- Seals the door of a wafer pod against nitrogen loss; a wear part, changed by hand without glue.
- Datum: the door's outline, 365 x 307 mm with 20 mm corners, and its outer face.
- Groove in the door: middle 10.1 mm inside the outline, open inward at 22.5 mm from the face, 4.5 mm deep, 2.2 mm wide narrowing to 2.1 mm.
- From 13 mm inside the outline the door rises as a panel.
- The pod's flat sealing shoulder faces the groove, 25.3 mm from the door's face when shut. It reaches from the outline to 11.7 mm inside at the upright sides, and to at least 15 mm along the top and bottom.
- Bolt play and bowing can leave the door 0.7 mm short in the middle of an edge.
- The whole seal may push back with 125 N at most.
- Washed at 60 °C, dried at 70 °C. 30,000 a year.

The outline is 1,310 mm long, so 125 N allows less than 0.1 N/mm. A squeezed cord needs several times that. A lip that bends does not, so the gasket is a thin FKM lip on a bead.

The lip slants outward, about 1 mm thick and 4 mm long. Its free tip stands 27 mm from the door's face, 1.7 mm beyond the shoulder. Where the door stays 0.7 mm short, 1.0 mm of fold is left. The push is estimated at 65 N and needs a test.

The bead is 2.4 mm wide where the groove measures 2.14 mm, so friction holds it, and a pull by hand frees it. Its neck is only 2.0 mm wide and its end is tapered, so it goes in easily. It is 3.8 mm deep, which leaves space under it. A flat foot beside the panel steadies the lip. The mould parts under the lip, off the sealing side.

The part in CadQuery (millimetres):

```python
"""Gasket."""

import cadquery as cq

DOOR_W = 365
DOOR_H = 307
DOOR_R = 20
LEDGE, LIP_TOP, PANEL_AT = 22.5, 27, 13  # gasket; ..._AT is measured in from the door's edge
GROOVE_AT = 10.1
BEAD_W = 2.4


def mirrored(half):
    """Points of a right half, closed by the left one."""
    return [*half, *[(-x, y) for x, y in reversed(half)]]


def door_outline():
    return (
        cq.Workplane("XY")
        .moveTo(DOOR_W / 2, 0)
        .vLine(DOOR_H / 2 - DOOR_R)
        .tangentArcPoint((-DOOR_R, DOOR_R))
        .hLine(-(DOOR_W - 2 * DOOR_R))
        .tangentArcPoint((-DOOR_R, -DOOR_R))
        .vLine(-(DOOR_H - 2 * DOOR_R))
        .tangentArcPoint((DOOR_R, -DOOR_R))
        .hLine(DOOR_W - 2 * DOOR_R)
        .tangentArcPoint((DOOR_R, DOOR_R))
        .close()
    )


def round_door(section):
    """A section (in from the door's edge, Z) swept round the door."""
    return (
        cq.Workplane("XZ")
        .polyline([(DOOR_W / 2 - at, z) for at, z in section])
        .close()
        .sweep(door_outline(), transition="transformed")
    )


def make_gasket():
    """A lip that the shell's shoulder folds down, on a bead that is squeezed into the door's groove."""
    head = LEDGE + 1.6
    lip = [(PANEL_AT - 0.2, LEDGE), (PANEL_AT - 0.2, head), (8.4, head), (5.6, LIP_TOP), (4.8, LIP_TOP - 0.5), (7.4, head - 0.6), (7.6, LEDGE)]
    bead = [(1, 0), (1, 1.4), (BEAD_W / 2, 2.3), (BEAD_W / 2, 2.9), (0.5, 3.8)]  # half width, depth
    return round_door(lip + [(GROOVE_AT - x, LEDGE - deep) for x, deep in mirrored(bead)])


result = make_gasket()
```
